We need the right-hand, main half of the housing for a toy tank's camera lift. Datum: the arm's pivot, on the tank's centre plane. Places are (rearward, upward) in mm.

- 1.5 mm pins: arm (0, 0), guide link (7, 5.5). Their heads, 2.6 mm across and 0.5 mm high, lie on the housing's right face. Arm width: 8 mm. Link: 4.2 mm wide; the edge that meets the stop is 1.8 mm from the line through its pins.
- 1.5 mm turning clutch shaft: (2.6, −9.7). Fixed 1 mm gear pin: (11.6, −9.7). Fixed pins are knurled where they are pressed in.
- Gears: 14.7 mm across on the clutch shaft, 13.1 mm on the gear pin. The arm's toothed sector reaches 8.4 mm from its pivot.
- Worm, 7 mm across: lengthwise at height −18.7, 3.1 mm left of centre. Its motor, 7 x 14 mm, starts at 19.7.
- The cover closes from the left, on the worm's axis.
- Deck bosses: 8.7 mm right of centre, at (−30, −1.7) and (8, −1.7). The housing rises through a slot 12.4 mm wide, which runs from −38.9 to 25.
- Underside of the lowered head: lowest at (−0.2, 2.5), from where it rises forward at 7° and rearward at 37°. The housing stays below it.
- Two 1.1 mm leads leave at the rear.

The link must stop after the arm has swung 85°, when the link leans 15° rearward from upright. Allow a 20 N push on the head, 33 mm from the pivot. 100,000 a year.

With the joint on the worm's axis, the motor lies in a half-round trough that draws straight from a mould. The worm runs in the open room of the gears. I make the case in ABS with 1.2 mm walls. Its outer face is 5.5 mm right of centre, which clears the slot by 0.7 mm; the heads of the arm and link pins clear it by only 0.2 mm.

Arm, link and gear pins press into bores 0.015 mm under size. The clutch shaft turns in a 1.6 mm bore. Bosses bring the bores close to the moving parts.

A block behind the link's pivot stops the link. A push on the raised head ends there, so a hole at (11.8, 7.7) takes a third pin that ties the block to both walls, and a web joins it to the link's boss. Even so, I estimate yield near 23 N, a thin margin over 20 N.

Five screw pilots hold the cover, two of them beside the motor to clamp it. Two forked lugs meet the deck. A notch in the rear wall grips the leads.

The model, in CadQuery:

```python
"""Lift case, in the tank's coordinates: x runs left from the centre plane, y rearward and z upward. The arm's pivot, the brief's datum, is at y = 13, z = 37."""

import math
import cadquery as cq

HEEL = (12.8, 39.5)
SOLE_SLOPE = 7
RAMP_SLOPE = 37
HEAD_GAP = 0.25
MODULE = 0.5
PINION = 8
WHEEL = 24
PIN_D, PIVOT_D, PLAY, GEAR_PLAY, LEAD_IN = 1, 1.5, 0.15, 0.1, 0.3
PIN_PRESS = 0.015
GEAR_PIN_L = 8.5
LAYER = 2.3
CASE_T = 1.2
ARM_FOOT = (13, 37)
LINK_FOOT = (20, 42.5)
ARM_X = 4
LINK_X = 2.1
SECTOR = 32
CLUTCH_WHEEL = 28
MESH_ANGLE = -75
WORM_D = 6
WORM_GEAR_X = 2.2
WORM_ROOM_Y = 20.8
WORM_X = 3.1
CLUTCH = tuple(a + MODULE * (SECTOR + PINION) / 2 * f(math.radians(MESH_ANGLE)) for a, f in zip(ARM_FOOT, (math.cos, math.sin)))
WORM_GEAR = (CLUTCH[0] + MODULE * (CLUTCH_WHEEL + PINION) / 2, CLUTCH[1])
WORM_Z = WORM_GEAR[1] - (MODULE * WHEEL + WORM_D) / 2
LIFT_X = 4.3
LIFT_MOTOR_Y = 32.7
LIFT_MOTOR_D = 7
LIFT_MOTOR_L = 14
CRADLE_ROOM = 0.2
STOP_PIN, ROOM_REAR_Y, STOP_Y, STOP_Z = (24.8, 44.7), 22.4, 27, 46.9  # the block that stops the guide link, and the pin that ties it to both walls
LIFT_OUTLINE = [(-25.6, 33.5), (-3, 33.5), (3, 29.5), (3, 23), (13, 13.2), (LIFT_MOTOR_Y, 13.2), (LIFT_MOTOR_Y, 36.2), (STOP_Y, 36.2), (STOP_Y, STOP_Z), (-25.6, STOP_Z)]
LIFT_ROOM = [(-24.4, 34.7), (-2.6, 34.7), (4.2, 30.2), (4.2, 23.5), (13.5, 14.4), (31.5, 14.4), (31.5, 35), (ROOM_REAR_Y, 35), (ROOM_REAR_Y, 43.4), (22.2, 43.8), (23.6, 49), (-24.4, 49)]
LIFT_SCREWS, LIFT_LUGS, LUG_Z, LUG_T = [(-23.2, 35.9), (16.5, 15.6), (30.3, 33.8)], [(-8.7, -17), (-8.7, 21)], 33.7, 1.6
CLAMP_SCREWS = [(39, WORM_Z + k * 6.3) for k in (-1, 1)]  # the screws that draw the cover on to the lift motor
HEAD_LEAD_D = 1.1
LEAD_GRIP = 1
LEAD_Z = 36.75
CORNER_R = 0.6  # inside corners: half a wall of 1.2; the outside of such a corner has one wall more
CLEAR = 2.2
SMALL_PILOT = 1.35


def slope(degrees):
    return math.tan(math.radians(degrees))


def peg(place, x0, x1, d, draft=0.7):
    """A drafted round along x at a place (y, z), d across at x0, that narrows toward x1."""
    length = abs(x1 - x0)
    return cq.Solid.makeCone(d / 2, d / 2 - length * slope(draft), length, cq.Vector(x0, *place), cq.Vector(x1 - x0, 0, 0))


def bore(place, x0, x1, d):
    """A hole along x at a place (y, z), with a lead-in at x0."""
    start, way = cq.Vector(x0, *place), cq.Vector(x1 - x0, 0, 0)
    hole = cq.Workplane(obj=cq.Solid.makeCylinder(d / 2, abs(x1 - x0), start, way))
    return hole.union(cq.Solid.makeCone(d / 2 + LEAD_IN, d / 2, LEAD_IN, start, way))


def barrel(y0, y1, d):
    return cq.Solid.makeCylinder(d / 2, y1 - y0, cq.Vector(WORM_X, y0, WORM_Z), cq.Vector(0, 1, 0))


def shell_form(points, depth, draft=0.6):
    """A side outline (y, z), drawn from the parting to a depth, with draft and sharp corners."""
    outline = cq.Wire.makePolygon([(WORM_X, y, z) for y, z in points], close=True)
    floor = outline.offset2D(-depth * slope(draft), "intersection")[0].moved(cq.Location((-depth, 0, 0)))
    return cq.Workplane(obj=cq.Solid.makeLoft([outline, floor]))


def drafted_block(x, y0, y1, z0, z1, depth, draft):
    """A block that narrows from x toward the case's floor."""
    plane = cq.Plane((x, (y0 + y1) / 2, (z0 + z1) / 2), (0, 1, 0), (-1, 0, 0))
    return cq.Workplane(plane).rect(y1 - y0, z1 - z0).extrude(depth, taper=draft)


def bar(a, b, r, x, length, draft=0.6):
    """A drafted bar with round ends between two places (y, z), drawn from x by length."""
    dy, dz = b[0] - a[0], b[1] - a[1]
    span, angle = math.hypot(dy, dz), math.degrees(math.atan2(dz, dy))
    end_r = r - abs(length) * slope(draft)
    return (
        cq.Workplane("YZ", origin=(x, (a[0] + b[0]) / 2, (a[1] + b[1]) / 2))
        .slot2D(span + 2 * r, 2 * r, angle)
        .workplane(offset=length)
        .slot2D(span + 2 * end_r, 2 * end_r, angle)
        .loft()
    )


def sole_z(y):
    return HEEL[1] + (HEEL[0] - y) * slope(SOLE_SLOPE)


def over_sole(lift=0.0):
    """All that lies above the head's sole and ramp, these raised by lift."""
    sole, ramp = lift / math.cos(math.radians(SOLE_SLOPE)), lift / math.cos(math.radians(RAMP_SLOPE))
    y = HEEL[0] + (sole - ramp) / (slope(SOLE_SLOPE) + slope(RAMP_SLOPE))
    heel = (y, sole_z(y) + sole)
    points = [(-70, sole_z(-70) + sole), heel, (y + 70, heel[1] + 70 * slope(RAMP_SLOPE)), (-70, 100)]
    return cq.Workplane("YZ", origin=(-60, 0, 0)).polyline(points).close().extrude(120)


WORM_PIN_X = LIFT_X + CASE_T - GEAR_PIN_L  # the floor of its seat

inner, outer, motor_end = -LIFT_X, -(LIFT_X + CASE_T), LIFT_MOTOR_Y + LIFT_MOTOR_L
post = WORM_GEAR_X - LAYER - 0.5 - PLAY  # where the worm gear's post ends

# the case's walls are deep, and stand on its floor with a round
room = shell_form(LIFT_ROOM, WORM_X - inner)
room = room.edges().filter(lambda e: e.BoundingBox().xlen > LIFT_X and e.Center().z < CLUTCH[1]).fillet(CORNER_R + 0.2)
room = room.faces("<X").edges().fillet(CORNER_R)

part = shell_form(LIFT_OUTLINE, WORM_X - outer)
part = part.faces("<X").edges().filter(lambda e: e.Center().z < LUG_Z).fillet(CORNER_R + CASE_T)
case_side = cq.Workplane("XY").box(20, 60, 40, centered=False).translate((WORM_X - 20, 0, 0))
part = part.union(case_side.intersect(cq.Workplane(obj=barrel(LIFT_MOTOR_Y - 0.5, motor_end + 1.1, 9.6))))
part = part.union(bar(*CLAMP_SCREWS, 2, WORM_X, -5.8))

for x, y in LIFT_LUGS:  # forked lugs for the screws into the deck
    root = inner + CORNER_R
    middle, height = LUG_Z + LUG_T / 2, LUG_T + 0.08
    part = part.union(drafted_block(root, y - 2.5, y + 2.5, middle - height / 2, middle + height / 2, abs(x - root) + 2, 0.55))
    part = part.cut(cq.Workplane("XY", origin=(x - 2, y, LUG_Z)).slot2D(4 + CLEAR, CLEAR).extrude(2, both=True))

part = part.cut(room)
for p in LIFT_SCREWS:
    part = part.union(peg(p, inner, WORM_X, 3.6))
part = (
    part.union(peg(LINK_FOOT, inner, -(LINK_X + PLAY), 3.45))
    .union(peg(ARM_FOOT, inner, -(ARM_X + PLAY), 3.6))
    .union(peg(WORM_GEAR, inner, post, 3))
)
# a web from the link's boss to its stop
part = part.union(bar(LINK_FOOT, STOP_PIN, 1.4, inner, LIFT_X - LINK_X - 2 * PLAY))
# cores out the wall under the stop block
part = part.cut(drafted_block(WORM_X, 23.7, STOP_Y - 1.2, LEAD_Z + 1.7, STOP_PIN[1] - 2.1, WORM_X - inner, 0.6))
part = part.cut(over_sole(-HEAD_GAP - 0.15))

part = (
    part.cut(barrel(WORM_ROOM_Y, LIFT_MOTOR_Y - 1.2, 7.6))
    .cut(barrel(30, LIFT_MOTOR_Y, 2))
    .cut(barrel(LIFT_MOTOR_Y - CRADLE_ROOM, motor_end, LIFT_MOTOR_D))
    .cut(barrel(motor_end, motor_end + 2, 4.4))
)

for p in (ARM_FOOT, LINK_FOOT, STOP_PIN):
    part = part.cut(bore(p, outer, WORM_X, PIVOT_D - PIN_PRESS))
part = part.cut(bore(WORM_GEAR, post, WORM_PIN_X, PIN_D - PIN_PRESS))
part = part.cut(bore(CLUTCH, inner, outer, PIVOT_D + GEAR_PLAY))
for p in LIFT_SCREWS:
    part = part.cut(peg(p, WORM_X, -3, SMALL_PILOT + 0.05, 0.55))
for p in CLAMP_SCREWS:
    part = part.cut(peg(p, WORM_X, -1.4, SMALL_PILOT + 0.05, 0.55))

# The notch in the case's rear wall, from the parting, in which a tongue of the cover squeezes the head leads.
part = part.cut(
    drafted_block(WORM_X, ROOM_REAR_Y - 0.5, STOP_Y + 0.5, LEAD_Z - HEAD_LEAD_D / 2, LEAD_Z + HEAD_LEAD_D / 2, WORM_X + LEAD_GRIP, 0.55)
)

result = part
```
